A step hangs on a tire by two parallel arms, 510 mm between axes. What we lack is the piece that reaches behind the tire, joins the arms and stops the step from being pulled off.

The arms are tubes with a 22.2 mm square bore, open to the rear. Datum is the 8 mm locking pin that crosses each arm horizontally. The arm's mouth is 14 mm behind it, and an 8 mm bolt blocks the bore 173 mm ahead. The tire's outer sidewall starts 190.3 mm ahead of the pin.

Tires are 245 to 315 mm wide. The user sets the piece by moving it to other pin positions, and no tire may have more than 15 mm of slack. At least 50 mm must stay engaged in each arm.

The tire pushes on the middle with 1.28 kN. Twice that must not bend it permanently. Rain and salt are normal. 20,000 a year.

One U of square tube does the whole job: two legs slide in the arms and the back crosses behind the tire. A 20.64 mm section leaves 1.56 mm of total play in the bore, enough for powder coat and the arm's weld seam.

As a simple beam the back sees 1,283 x 0.51 / 4 = 164 N m. With a 2.6 mm wall the section modulus is about 937 mm³, so the stress is 175 MPa, and 349 MPa at twice the load. S355 just covers this, and a proof test should confirm it.

Seven 8.5 mm holes per leg, 15 mm apart, give openings of 241 to 331 mm. The legs are 215 mm long from the back's axis. At the widest setting 78 mm stays in the arm; at the narrowest the tips clear the bolt by 15 mm.

The bends have a 40 mm centreline radius and stay outside the arms. I drill after bending, so that the holes of both legs line up.

The model, in FreeCAD:

```python
"""Crossbar. A U behind the tire, whose legs slide in the arms.

The origin is the middle of the back, on the tube's axis; the legs run forward, to -Y.
At the middle setting the locking pins are at Y = -106.
"""

import math

import FreeCAD as App
import Part
from FreeCAD import Vector

TUBE = 25.4
CORNER = 3
SLIM = 20.637
CROSSBAR_WALL = 2.6
HOLE = 8.5  # for the 8 mm locking pins
SPAN = 510  # between the axes of the arms
PIVOT_Y = 30  # the arm's bolt; like PIN_Y and CROSSBAR_Y, counted back from a line 12.7 mm ahead of the tire's outer sidewall
PIN_REACH = 173  # from the bolt to the depth pin
TIRE_WIDTH, DEPTH_PITCH, DEPTH_STEPS = 286, 15, 3  # opening as set, and three holes each way: 241 to 331
LEG_L, CROSSBAR_R = 215, 40
PIN_Y = PIVOT_Y + PIN_REACH
CROSSBAR_Y = TUBE / 2 + TIRE_WIDTH + SLIM / 2
DEPTH_HOLES = [CROSSBAR_Y - PIN_Y + k * DEPTH_PITCH for k in range(-DEPTH_STEPS, DEPTH_STEPS + 1)]


def rounded_square(size, radius):
    half = size / 2
    flat = half - radius
    mid = flat + radius * math.sqrt(0.5)
    side = Part.LineSegment(Vector(half, 0, -flat), Vector(half, 0, flat)).toShape()
    corner = Part.Arc(Vector(half, 0, flat), Vector(mid, 0, mid), Vector(flat, 0, half)).toShape()
    edges = []
    for i in range(4):
        for edge in (side, corner):
            edges.append(edge.rotated(Vector(0, 0, 0), Vector(0, -1, 0), 90 * i))
    return Part.Wire(edges)


x = SPAN / 2
bend = CROSSBAR_R * (1 - math.sqrt(0.5))
path = Part.Wire([
    Part.LineSegment(Vector(-x, -LEG_L, 0), Vector(-x, -CROSSBAR_R, 0)).toShape(),
    Part.Arc(Vector(-x, -CROSSBAR_R, 0), Vector(-x + bend, -bend, 0), Vector(-x + CROSSBAR_R, 0, 0)).toShape(),
    Part.LineSegment(Vector(-x + CROSSBAR_R, 0, 0), Vector(x - CROSSBAR_R, 0, 0)).toShape(),
    Part.Arc(Vector(x - CROSSBAR_R, 0, 0), Vector(x - bend, -bend, 0), Vector(x, -CROSSBAR_R, 0)).toShape(),
    Part.LineSegment(Vector(x, -CROSSBAR_R, 0), Vector(x, -LEG_L, 0)).toShape(),
])

start = Vector(-x, -LEG_L, 0)
outside = rounded_square(SLIM, CORNER).translated(start)
bore = rounded_square(SLIM - 2 * CROSSBAR_WALL, CORNER - CROSSBAR_WALL).translated(start)
bar = path.makePipeShell([outside], True, False).cut(path.makePipeShell([bore], True, False))

holes = [
    Part.makeCylinder(HOLE / 2, 2 * SPAN, Vector(-SPAN, -y, 0), Vector(1, 0, 0))
    for y in DEPTH_HOLES
]

result = bar.cut(holes).removeSplitter()
Part.show(result)
```
